A laser seam tracker rides on the welding torch. Make the half of a split clamp that carries it. The torch neck is 18 mm round and straight for 95 mm. The loose half comes from the other side, with four M4 screws 15 to each side of the neck's axis and 10 above and below mid-height.

A flat link plate bolts to your part's side, in a plane 26 from the neck's axis. Its two M5 screws lie 32 out from that axis, 9 above and below mid-height. The tracker's case leans: 18 below mid-height it comes within 48 of the axis, and it recedes higher up. It weighs 0.6 kg, centred 89 out. At full swing it pulls with 23 N, about 2 N m about the neck. Spatter and heat are normal. 600 a year.

The clamp must grip a round neck by friction and offer one accurate side face. It is milled from 6061-T6 bar, which keeps weight off the wrist.

It is 36 high, enough for two rows of screws. The half bore is 18, and the split face stands 0.75 back from the axis, so the halves close on the neck before they meet. With only 2 kN in each M4, friction holds about 0.15 × 8,000 × 0.018 = 22 N m, ten times the load.

The M4 threads are 10 deep and leave 4 mm of metal to the bore. The side face has two M5 threads, 9 deep. The body reaches 44 out, nearly 4 clear of the tracker. Its far corner, which carries nothing, is cut off at a slant.

The part in build123d (millimetres):

```python
"""Tracker clamp. The neck's axis is z, and x points to the tracker. z = 0 is the face of the robot's tool flange, 216 above the clamp's mid-height."""

import math
from collections import namedtuple
from build123d import *

UP = (0, 0, 1)
FRONT = (1, 0, 0)
REAR = (-1, 0, 0)
LEFT = (0, 1, 0)
RIGHT = (0, -1, 0)
LEAD = 0.5  # lead-in of seats and spigots
PITCH = {3: 0.5, 4: 0.7, 5: 0.8, 6: 1, 8: 1.25, 10: 1.5, 12: 1.75}
FINE = 1.5  # pitch of gland and plug threads
Tapped = namedtuple("Tapped", "points out d depth through pitch", defaults=[False, None])
POINT_140 = 0.182
Blind = namedtuple("Blind", "points out d depth reamed point", defaults=[False, POINT_140])
Seat = namedtuple("Seat", "at out steps")  # a stepped bore, (diameter, depth) from its mouth, with a lead-in
Slotted = namedtuple("Slotted", "plane width run depth")  # a blind slot along the plane's x, with a lead-in; run: between the centres of its ends


def facing(at, out):
    return Plane(origin=at, x_dir=LEFT if out[0] else FRONT, z_dir=out)


def spots(at, out, places):
    return [tuple(facing(at, out).from_local_coords(p)) for p in places]


def grid(x, y, about=(0, 0)):
    return [(about[0] + i * x / 2, about[1] + k * y / 2) for i, k in ((1, 1), (-1, 1), (-1, -1), (1, -1))]


def turns(corners):
    """Each corner (x, y, radius) of an outline with the ways in and out, and the angle between them."""
    for a, b, c in zip([corners[-1], *corners], corners, [*corners[1:], corners[0]]):
        u, v = Vector(b[0] - a[0], b[1] - a[1]).normalized(), Vector(c[0] - b[0], c[1] - b[1]).normalized()
        yield Vector(b[0], b[1]), b[2] if len(b) > 2 else 0, u, v, math.atan2(u.cross(v).Z, u.dot(v))


def arcs(corners):
    """Start, end and radius (negative: clockwise) of each rounded corner."""
    return [(at - u * (run := radius * math.tan(abs(angle) / 2)), at + v * run, math.copysign(radius, angle)) for at, radius, u, v, angle in turns(corners)]


def outline(corners):
    bends = arcs(corners)
    with BuildSketch(mode=Mode.PRIVATE) as shape:
        with BuildLine():
            for (start, end, radius), (following, _, _) in zip(bends, [*bends[1:], bends[0]]):
                if radius:
                    RadiusArc(start, end, -radius)
                if (following - end).length > 1e-6:
                    Line(end, following)
        make_face()
    face = shape.face()
    return face if face.normal_at().Z > 0 else -face


def prism(plane, corners, height):
    with BuildPart() as solid:
        extrude(plane * outline(corners), height)
    return solid.part


def broken(profile):
    """The (radius, z) points of a profile of (diameter, z) or (diameter, z, chamfer)."""
    points = []
    for at, size, u, v, _ in turns([(p[0] / 2, *p[1:]) for p in profile]):
        points += [at - u * size, at + v * size] if size else [at]
    return [(p.X, p.Y) for p in points]


def turned(profile, plane=Plane.XY):
    with BuildPart() as solid:
        with BuildSketch(Plane(plane.origin, plane.x_dir, -plane.y_dir)):
            Polygon(*broken(profile), align=None)
        revolve(axis=Axis(plane.origin, plane.z_dir))
    return solid.part


def rod(at, out, diameter, length):
    return Solid.make_cylinder(diameter / 2, length, facing(at, out))


def pitch_of(holes):
    return holes.pitch or PITCH.get(holes.d, FINE)


def tap_drill(holes):
    return round(holes.d - pitch_of(holes) + 0.001, 1)


def drill_depth(holes):
    return holes.depth + 3.5 * pitch_of(holes)


def blind_drill(holes):
    """Diameter and depth; a reamer needs a smaller and deeper hole."""
    return (round(holes.d - 0.2, 1), holes.depth + 1) if holes.reamed else (holes.d, holes.depth)


def slot_cutter(slot):
    with BuildPart() as tool:
        with BuildSketch(slot.plane):
            SlotCenterToCenter(slot.run, slot.width)
        extrude(amount=-slot.depth)
        with BuildSketch(slot.plane):
            SlotCenterToCenter(slot.run, slot.width + 2 * LEAD)
        extrude(amount=-LEAD, taper=45)
    return tool.part


def cutters(holes):
    if isinstance(holes, Slotted):
        return [slot_cutter(holes)]
    if isinstance(holes, Seat):
        (mouth, first), profile, top = holes.steps[0], [], 0
        for d, depth in holes.steps:
            profile, top = [*profile, (d, -top), (d, -depth)], depth
        return [turned([(0, 0), (mouth + 2 * LEAD, 0), (mouth, -LEAD), *profile[1:], (0, -top)], facing(holes.at, holes.out))]
    if isinstance(holes, Tapped) and not holes.through:
        core, deep = tap_drill(holes), drill_depth(holes)
        profile = [(0, 0), (holes.d, 0), (holes.d, -holes.depth), (core, -holes.depth), (core, -deep), (0, -deep - POINT_140 * core)]
    elif isinstance(holes, Blind):
        core, deep = blind_drill(holes)
        profile = [(0, 0), (holes.d, 0), *[(holes.d, -holes.depth), (core, -holes.depth)] * holes.reamed, (core, -deep), (0, -deep - holes.point * core)]
    else:
        sink = getattr(holes, "sink", None)
        profile = [*([(0, sink[1]), sink, (sink[0], 0)] if sink else [(0, 0)]), (holes.d, 0), (holes.d, -holes.depth), (0, -holes.depth)]
    tool = turned(profile)
    return [facing(p, holes.out).location * tool for p in holes.points]


def machine(*groups):
    """Takes holes and seats out of the part that is being built."""
    add([tool for holes in groups for tool in cutters(holes)], mode=Mode.SUBTRACT)


NECK_D = 18
CLAMP_Z = -216
CLAMP_H = 36
CLAMP_SIDE = 26
CLAMP_SPLIT = 0.75
CLAMP_REACH = 44
CLAMP_HOLES_AT = grid(30, 20)
CLAMP_BODY = [(CLAMP_SPLIT, -CLAMP_SIDE, 0), (CLAMP_REACH, -CLAMP_SIDE, 2), (CLAMP_REACH, -6, 4), (22, 21, 6), (CLAMP_SPLIT, 21, 0)]
CLAMP_THREADS = Tapped(spots((CLAMP_SPLIT, 0, CLAMP_Z), REAR, CLAMP_HOLES_AT), REAR, 4, 10)
LINK_HOLES = [(32, CLAMP_Z + 9), (32, CLAMP_Z - 9)]
LINK_THREADS = Tapped(spots((0, -CLAMP_SIDE, 0), RIGHT, LINK_HOLES), RIGHT, 5, 9)


def clamp_half(corners, *holes):
    with BuildPart() as half:
        add(prism(Plane.XY.offset(CLAMP_Z - CLAMP_H / 2), corners, CLAMP_H))
        add(rod((0, 0, CLAMP_Z - CLAMP_H / 2), UP, NECK_D, CLAMP_H), mode=Mode.SUBTRACT)
        machine(*holes)
    return half.part


result = clamp_half(CLAMP_BODY, CLAMP_THREADS, LINK_THREADS)
```
